We need the innermost rib of a cargo drone's wing. It holds the wing's fittings in line with the fuselage.

Y runs aft from the leading edge, Z up from the chord line; chord 880. Outer surface, Bezier points in per cent of chord: upper (0,0) (0,5.5) (12,14) (42,17) (66,8.8) (100,0), lower (0,0) (0,-3.6) (8,-6) (30,-1.6) (66,-0.5) (100,0). To make room for a blunt trailing edge, the surface lies outside these curves by an amount that grows evenly along the chord, from 0 at the leading edge to 1.97 above and 1.24 below at the trailing edge. The skins are 1.8 thick above and 1.1 below.

Through it pass:
- socket tubes, 62.2 at (395, 29) and 42.2 at (635, 27)
- flat tongues, 24 x 6, at (165, 0) and (735, 17)
- a plug, 44 wide and 52 high, at (478, 40)

A 21 mm plywood collar is bonded to the outboard face from Y 354 to 583. It brings up to 730 N m of pitching moment from the rotors, which the two sockets react. Dry inside. Two per aircraft, 48 a year.

The rib is a flat outline with accurately placed holes, glued to its neighbours. Laser-cut birch plywood does that and bonds well; varnish keeps damp out.

The pitching moment decides the web. The sockets are 240 mm apart, so 730 N m becomes 3.0 kN up on one and down on the other. Between the collar and the rear socket the rib works alone. There it is about 77 mm high, and at 6 mm thick the average shear is 3,040 / 462 = 6.6 MPa. That is high for plywood, so a static test must confirm it. For the same reason the web stays whole between the sockets, except for the plug, where the collar backs it.

Windows for lightness lie only ahead of Y 350 and behind the rear socket, with 11 mm of wood round them.

The socket holes are 62.5 and 42.5 mm, which leaves 0.15 mm of glue all round. Tongues and plug get 0.1 mm a side.

The model, in FreeCAD:

```python
"""Wing root rib. It is drawn flat: X runs aft from the leading edge, Y up from the chord line."""

import math

import FreeCAD as App
import Part
from FreeCAD import Vector

BOND = 0.1  # glue line
PLY = 6
ROOT_X, ROOT_Y, ROOT_CHORD, WING_Z = 436, -545, 880, 903  # where the wing leaves the shoulder
WING_FOIL = (((0, 0), (0, 5.5), (12, 14), (42, 17), (66, 8.8), (100, 0)), ((0, 0), (0, -3.6), (8, -6), (30, -1.6), (66, -0.5), (100, 0)))

HALF_SPAN, ROOT_GAP, DIHEDRAL = 2500, 1.5, 0.4
WING_SPAN = HALF_SPAN - ROOT_X - ROOT_GAP
TIP_CHORD = 355
SWEEP = 735  # how far the tip's leading edge lies aft of the root's
WALLS = (1.8, 1.1)  # upper and lower skin
RIB_X = 1.5  # X of the rib's middle
JOINERS = ((-150, 932, 60, 3), (90, 930, 40, 2.5))  # y, z, diameter and wall of the wing's carbon tubes
JOINER_PLAY = 0.2
SOCKET_TUBE = (824, 1)
TUBE_BOND = 0.3
TONGUE = (24, 6)
WING_BOLTS = ((-380, 900), (190, 917))
WING_PLUG = (-67, 943)
PLUG_SIZE = (44, 52)


def bezier(points, t):
    while len(points) > 1:
        points = [[u + (v - u) * t for u, v in zip(a, b)] for a, b in zip(points, points[1:])]
    return points[0]


def smooth(points):
    curve = Part.BSplineCurve()
    curve.interpolate(Points=points, Parameters=[float(k) for k in range(len(points))])
    return curve.toShape()


def blunt(wall):
    """Half the thickness of a trailing edge."""
    return 1.04 * wall + BOND


def lead(x):
    return SWEEP * x / WING_SPAN


def chord(x):
    return ROOT_CHORD + (TIP_CHORD - ROOT_CHORD) * x / WING_SPAN


def foil_point(x, t, side, inset=0.0, thick=0.0):
    """Y and Z of the upper (side 1) or lower (-1) surface at X = x, t from 0 to 1 along its curve.
    inset moves it inward, square to the surface; thick is the thickness of a square-edged rib that must fit there."""

    def at(x, t):
        u, h = bezier(WING_FOIL[side < 0], t)
        return lead(x) + chord(x) * u / 100, chord(x) * h * side / 100 + blunt(WALLS[side < 0]) * u / 100

    (y, z), (y1, z1), (y2, z2) = at(x, t), at(x, t + 1e-6), at(x + 1, t)
    length = math.hypot(y1 - y, z1 - z)
    ny, nz = (z - z1) / length, (y1 - y) / length
    lean = ny * (y2 - y) + nz * (z2 - z)
    depth = inset * math.hypot(1, lean) + abs(lean) * thick / 2
    return y - ny * depth, side * (z - nz * depth)


def foil_t(x, y, side, inset=0.0, thick=0.0):
    """Where along its curve the surface passes Y = y."""
    lo, hi = 0, 1
    for _ in range(30):
        t = (lo + hi) / 2
        lo, hi = (t, hi) if foil_point(x, t, side, inset, thick)[0] < y else (lo, t)
    return t


def foil_z(x, y, side, inset=0.0, thick=0.0):
    return foil_point(x, foil_t(x, y, side, inset, thick), side, inset, thick)[1]


WING_AT = App.Placement(Vector(ROOT_X + ROOT_GAP, ROOT_Y, WING_Z), App.Rotation(Vector(0, 1, 0), -DIHEDRAL))


def plate(outline, thick):
    """A flat piece, evenly about its own XY plane."""
    upper = outline.extrude(Vector(0, 0, thick / 2))
    lower = outline.extrude(Vector(0, 0, -thick / 2))
    return upper.fuse(lower).removeSplitter()


def rounded(points, radius):
    corners = [Vector(y, z, -PLY) for y, z in points]
    prism = Part.Face(Part.makePolygon(corners + corners[:1])).extrude(Vector(0, 0, 2 * PLY))
    return prism.makeFillet(radius, [e for e in prism.Edges if e.BoundBox.ZLength > PLY])


def slot(x, y, wide, high):
    return Part.makeBox(wide, high, 2 * PLY, Vector(x - wide / 2, y - high / 2, -PLY))


def disc(x, y, d):
    return Part.makeCylinder(d / 2, 2 * PLY, Vector(x, y, -PLY))


def inner_z(x, y, side):
    return foil_z(x, y, side, WALLS[side < 0] + BOND)


def foil_face(x, insets, thick=0.0, least=5.0, first=0.03):
    """The section at X = x, drawn in from the skin, and cut off where it is least thick."""
    end, beyond_end = lead(x) + chord(x) / 2, lead(x) + chord(x)
    while beyond_end - end > 0.05:
        y = (end + beyond_end) / 2
        if foil_z(x, y, 1, insets[0], thick) - foil_z(x, y, -1, insets[1], thick) > least:
            end = y
        else:
            beyond_end = y
    rows = []
    for side, inset in zip((1, -1), insets):
        last = foil_t(x, end, side, inset, thick)
        rows.append([Vector(*foil_point(x, first + (last - first) * k / 30, side, inset, thick), 0) for k in range(31)])
    top, bottom = rows
    return Part.Face(Part.Wire([
        smooth(top),
        Part.makeLine(top[-1], bottom[-1]),
        smooth(bottom),
        Part.makeLine(bottom[0], top[0]),
    ]))


def in_wing(x, y, z):
    """Y and Z in the wing's frame of a line along the aircraft's x, where it passes X = x."""
    p = WING_AT.inverse().multVec(Vector(ROOT_X + ROOT_GAP + x, y, z))
    return p.y, p.z


def socket_d(joiner):
    return joiner[2] + JOINER_PLAY + 2 * SOCKET_TUBE[1]


def rib_fittings(x):
    """What a rib is cut out for, other than lightness."""
    found = [disc(*in_wing(x, *joiner[:2]), socket_d(joiner) + TUBE_BOND) for joiner in JOINERS]
    found += [slot(*in_wing(x, y, z + TONGUE[1] / 2), *(v + 2 * BOND for v in TONGUE)) for y, z in WING_BOLTS]
    found.append(slot(*in_wing(x, *WING_PLUG), *(v + 2 * BOND for v in PLUG_SIZE)))
    return found


def rib_windows(x, fittings, taken=()):
    """Windows for lightness and cables, between all else that a rib carries."""
    web = 11
    taken = [*taken, *((s.BoundBox.XMin, s.BoundBox.XMax) for s in fittings)]
    last = lead(x) + 0.82 * chord(x)
    start, found = lead(x) + 0.04 * chord(x), []
    for y0, y1 in sorted([*taken, (last, last)]):
        count = math.ceil((y0 - start) / 130)
        for k in range(count):
            a = start + (y0 - start) * k / count + web * (0.5 if k else 1)
            b = start + (y0 - start) * (k + 1) / count - web * (1 if k == count - 1 else 0.5)
            if b - a <= 14:
                continue
            top, bottom = (
                [side * min(side * inner_z(x, v, side) for v in (y, (a + b) / 2)) - side * web for y in (a, b)]
                for side in (1, -1)
            )
            if min(t - u for t, u in zip(top, bottom)) > 9:
                found.append(rounded([(round(y), round(z)) for y, z in ((a, bottom[0]), (b, bottom[1]), (b, top[1]), (a, top[0]))], 3.5))
        start = max(start, y1)
    return found


BETWEEN_JOINERS = (JOINERS[0][0] - ROOT_Y - 45, JOINERS[1][0] - ROOT_Y)  # root and boom ribs are whole here, for the pitching moment

outline = foil_face(RIB_X, [wall + BOND for wall in WALLS], PLY)
fittings = rib_fittings(RIB_X)
openings = fittings + rib_windows(RIB_X, fittings, (BETWEEN_JOINERS,))

result = plate(outline, PLY).cut(openings)
Part.show(result)
```
